- Two of these carry a floor-standing outdoor transformer and take its anchors: 600 a year. One part should serve both sides.
- Distances in mm from the case's middle, its front face and the ground.
- Above: a flat 2 mm steel floor, underside 50 up. A cast block on it, from 152 to 733 back, spreads the weight along the runner. Of 400 kg, each runner bears half, 1962 N.
- Ribs that carry the lifting pull stand on the floor 405 back, from 150 to 188 out.
- Below: concrete, with M12 anchors 150 out, 45 and 690 back. Their nuts are tightened from the side.
- Drain holes of 6 mm in the floor, 90 out and 75 back, must stay open.
- Stay within 190 out and 735 back. Rain and standing water reach the part.

A channel lying on its side gives a flat top for the floor, a flat foot for the anchors and an open side for the spanner. I laser cut it from 4 mm S235 and bend it, then weld it to the floor and powder coat it with the case.

The web stands 113 out, 20 clear of the drain holes' edges. From there the top flange runs 55 mm, to 168 out, so it passes 18 mm under the ribs and backs the floor where the lifting pull arrives. The foot is 63 wide.

The cast block bears on the rear 578 mm of the runner. If all 1962 N pressed on the top flange's edge there, 53 mm from the web's middle, the web would see 1962 x 53 / (578 x 4² / 6) = 67 MPa. S235 yields at 235.

The anchor holes are 14 mm, with 42 mm of height above the foot for stud and nut. They lie evenly about the middle of the 725 mm length, so the same part, turned round, fits the other side.

The part in OpenSCAD (millimetres):

```openscad
// Runner. A channel that is open toward +x, with holes for M12 anchors.
// x = 0 is the web's back, 113 out from the case's middle; y = 0 is the middle
// of the runner's length, 367.5 behind the case's front face; z = 0 is the ground.

$fn = 96;

CASE_D = 735;
RUNNER_H = 50;
RUNNER_T = 4;
RUNNER_X = 113;
RUNNER_FOOT = 63;
RUNNER_SETBACK = 5;
RUNNER_HEAD = 55;
ANCHOR_D = 14;
ANCHOR_X = 150;
ANCHOR_END = 40;

half = CASE_D / 2 - RUNNER_SETBACK;
bend = 2 * RUNNER_T;  // outside radius of the bends
eps = 0.01;

// Area within the bends at radius r, from the web to x = end.
module bent_outline(r, end) {
    hull() {
        for (y = [bend, RUNNER_H - bend])
            translate([bend, y]) circle(r);
        translate([bend, bend - r])
            square([end - bend, RUNNER_H - 2 * (bend - r)]);
    }
}

// Section of a strip with square bends of inside radius RUNNER_T.
module bent_section() {
    difference() {
        bent_outline(bend, RUNNER_FOOT);
        bent_outline(bend - RUNNER_T, RUNNER_FOOT + eps);
        // The head is shorter than the foot.
        translate([RUNNER_HEAD, RUNNER_H / 2])
            square([RUNNER_FOOT - RUNNER_HEAD + eps, RUNNER_H / 2 + eps]);
    }
}

module runner() {
    difference() {
        rotate([90, 0, 0])
            linear_extrude(height = 2 * half, center = true)
                bent_section();
        for (end = [-1, 1])
            translate([ANCHOR_X - RUNNER_X, end * (half - ANCHOR_END), -eps])
                cylinder(d = ANCHOR_D, h = RUNNER_T + 2 * eps);
    }
}

runner();
```
